Dusty air in a robot vacuum's bin must go through the filter and not round it. This part closes the gap between the filter's frame and the bin. Datum: the middle of the frame.
- Frame: 96.8 mm wide, 25.9 mm high, corners of 0.8 mm, sides 4 mm thick. The part is glued round its edge.
- Bin: the opening round the frame is 30.1 mm high. It is 101 mm wide at the bottom and 102 mm at the top, because its walls lean. The lid forms its upper side.
- The frame slides down between ribs that stand 4.7 mm apart at the top and 4.2 mm at the bottom, and comes out for cleaning every few weeks.
- Pressure across it is below 1 kPa.
- Hand force only to fit it. It has to spring back after months in place.
- 50,000 a year.

The gap is 2.1 mm at the bottom and under the lid, and grows from 2.1 to 2.6 mm up the sides. A soft ring can fill it without accurate mouldings. Soft, semi-closed foam holds back air and dust and springs back, and a flat ring die-cuts in one stroke.

The web is 3 mm wide, so the 2.1 mm gap squeezes it by 30%. That covers the tolerances of frame, bin and lid, and a thumb can still push the frame home. The bin widens upward, so the ring does too, from 102.8 mm at the bottom to 103.9 mm at the top. With straight sides the squeeze would fade toward the upper corners.

The foam is 4 mm thick, like the frame's sides, and runs between the ribs with 0.7 mm to spare at the top and 0.2 mm at the bottom. The inner cut matches the frame, so it positions itself for gluing. Outer corners are rounded by 1 mm.

CAD program (build123d, mm):

```python
"""Filter seal. A foam rim round the frame, squeezed 30% by the bin's bottom and lid, and 30% to 26% up its walls.

Drawn flat: y points up in the bin, and z = 0 is the face on the frame's clean side.
"""

import math
from build123d import *

CUT = Mode.SUBTRACT
DRAFT = 1.0
BIN_STEP_Z = 23.5
BIN_WALL = 2
LID_Z = 55.6
SEAL_WEB = 3
SEAL_GAP = 2.1
SEAL_CORNER = 1
FRAME = (96.8, LID_Z - BIN_STEP_Z - BIN_WALL - 2 * SEAL_GAP, 4)


def lean(height, draft):
    return abs(height) * math.tan(math.radians(draft))


def seal_corners():
    """The seal widens upward with the bin's draft."""
    x, y = FRAME[0] / 2 + SEAL_WEB, FRAME[1] / 2 + SEAL_WEB
    return [(-x, -y), (x, -y), (x + lean(2 * y, DRAFT), y), (-x - lean(2 * y, DRAFT), y)]


with BuildPart() as seal:
    with BuildSketch() as outline:
        Polygon(*seal_corners(), align=None)
        fillet(outline.vertices(), SEAL_CORNER)
        RectangleRounded(*FRAME[:2], 0.8, mode=CUT)
    extrude(amount=FRAME[2])

result = seal.part
```
